Please join a strain wave gear's cup to the end of a ball screw. z = 0 is the face of the cup's boss, and the screw comes from above.

The boss is 12.5 mm across, with a 5 mm bore and six 2.2 mm holes on a 9 mm circle. Boss and clamp ring together are 2.9 mm thick, and M2 × 6 screws come through them from below. The screw's end is 4.99 mm in diameter and runs right through into the boss. It has a flat 2 mm from the axis, from z = 5.8 to 9.8. At z = 11 its 8 mm thread starts.

All this turns in a 21.5 mm bore, where a 3.4 mm hole at z = 7.8 lets a key in from the side. Torque reaches about 2.1 N·m when the strut runs into its end stop. 720 a year.

Concentricity matters most, because a cup that runs out loads its teeth unevenly. One reamed 5 mm bore does the centring: the screw's end passes through the coupling and on into the boss.

The body is turned from 303 stainless, 14 mm in diameter and 10.5 mm long, which stays 0.5 mm clear of the thread above. Six M2 threads in the lower face are 3.8 mm deep; the screws use 3.1 mm of that. At 2.1 N·m they share 2.1 / 0.0045 = 467 N, or 78 N each.

An M3 set screw at z = 7.8 presses on the flat, in line with the key hole. Its thread starts 1.4 mm above the drill points of the M2 holes, so the two don't meet. A single small screw on a flat is the weak link here, and its hold at 2.1 N·m has to be tested.

The model, in CadQuery:

```python
"""Coupling."""

import math
import cadquery as cq

PITCH = {2: 0.4, 2.5: 0.45, 3: 0.5, 4: 0.7, 5: 0.8, 6: 1}
DRILL_POINT = 140
SEAM = 0.3  # chamfer on both outer edges and at the top of the bore
GEAR_SCREWS = 6
GEAR_BORE = 5
GEAR_BOSS_PCD = 9
COUPLING_D = 14
COUPLING_L = 10.5
COUPLING_SCREW_Z = 7.8
COUPLING_TAP_DEPTH = 3.8


def drill_depth(d, depth):
    """How deep the core hole of a blind thread goes."""
    return depth + 2 * PITCH[d]


def tapped(d, depth):
    """What a drill takes out, from z = 0 up, with its point and a thread."""
    core_r = (d - PITCH[d]) / 2
    bottom = drill_depth(d, depth)
    tip = bottom + core_r / math.tan(math.radians(DRILL_POINT / 2))
    return (
        cq.Workplane("XZ")
        .polyline([(0, 0), (d / 2, 0), (d / 2, depth), (core_r, depth), (core_r, bottom), (0, tip)])
        .close()
        .revolve(360, (0, 0, 0), (0, 1, 0))
    )


outer_r = COUPLING_D / 2
bore_r = GEAR_BORE / 2

coupling = (
    cq.Workplane("XZ")
    .polyline([
        (bore_r, 0),
        (outer_r - SEAM, 0),
        (outer_r, SEAM),
        (outer_r, COUPLING_L - SEAM),
        (outer_r - SEAM, COUPLING_L),
        (bore_r + SEAM, COUPLING_L),
        (bore_r, COUPLING_L - SEAM),
    ])
    .close()
    .revolve(360, (0, 0, 0), (0, 1, 0))
)

gear_taps = (
    cq.Workplane("XY")
    .polarArray(GEAR_BOSS_PCD / 2, 0, 360, GEAR_SCREWS)
    .eachpoint(tapped(2, COUPLING_TAP_DEPTH).val())
)
coupling = coupling.cut(gear_taps)

# the screw hole runs from the axis out through the +Y wall only
screw_hole = (
    cq.Workplane("XZ", origin=(0, 0, COUPLING_SCREW_Z))
    .circle(3 / 2)
    .extrude(-COUPLING_D)
)

result = coupling.cut(screw_hole)
```
